On each shaft of a vacuum pump, a timing gear is clamped against the ball bearing's inner ring with a distance piece between them. This is that piece.

Requirements, measured from the bearing's face:

- Gear back at 15.8 mm.
- Shaft of 45.01 diameter up to 12.8 mm, then 38.
- Inner ring: flat face from 47 to 57.8 in diameter. A fixed clamp ring with a 76 bore surrounds the first few millimetres, and splash oil must pass between.
- Clamping force 30 kN, from the shaft's end screw.
- The gear's pitch circle is 135 across. It must run square, as it times two rotors that may not touch.
- 2,890 rpm, in oil.
- 800 needed a year.

A plain ring does this job, turned from C45 tube. What matters is that its ends are parallel. An error of 0.02 mm across its 54 mm would swing the gear by 0.05 mm at the 135 mm pitch circle, so both faces are ground.

The outside diameter of 54 mm stays within the inner ring's 57.8 mm and leaves 11 mm all round to the fixed clamp, enough for oil to reach the bearing. The bore is 45.04 mm: it slides over the ground shaft, and the last 3 mm reach past the step, so the gear seats on the ring and never on the shaft's shoulder.

Chamfers of 0.5 mm keep burrs off the seats. About 470 mm² of face is left against the bearing, which carries 30 kN at 64 MPa.

The part in FreeCAD (millimetres):

```python
"""Gear spacer."""

import FreeCAD as App
import Part
from FreeCAD import Vector

JOURNAL_D = 45
SLIP = 0.04
SHOULDER_D = 54
BEARING_AT = 202
BALL_BEARING_W = 30.2
GEAR_AT = 248
BALL_END_AT = BEARING_AT + BALL_BEARING_W

outer = SHOULDER_D
inner = JOURNAL_D + SLIP
length = GEAR_AT - BALL_END_AT
edge = 0.5

part = Part.makeCylinder(outer / 2, length).cut(Part.makeCylinder(inner / 2, length))
rims = [e for e in part.Edges if isinstance(e.Curve, Part.Circle)]
part = part.makeChamfer(edge, rims)

result = part
Part.show(result)
```
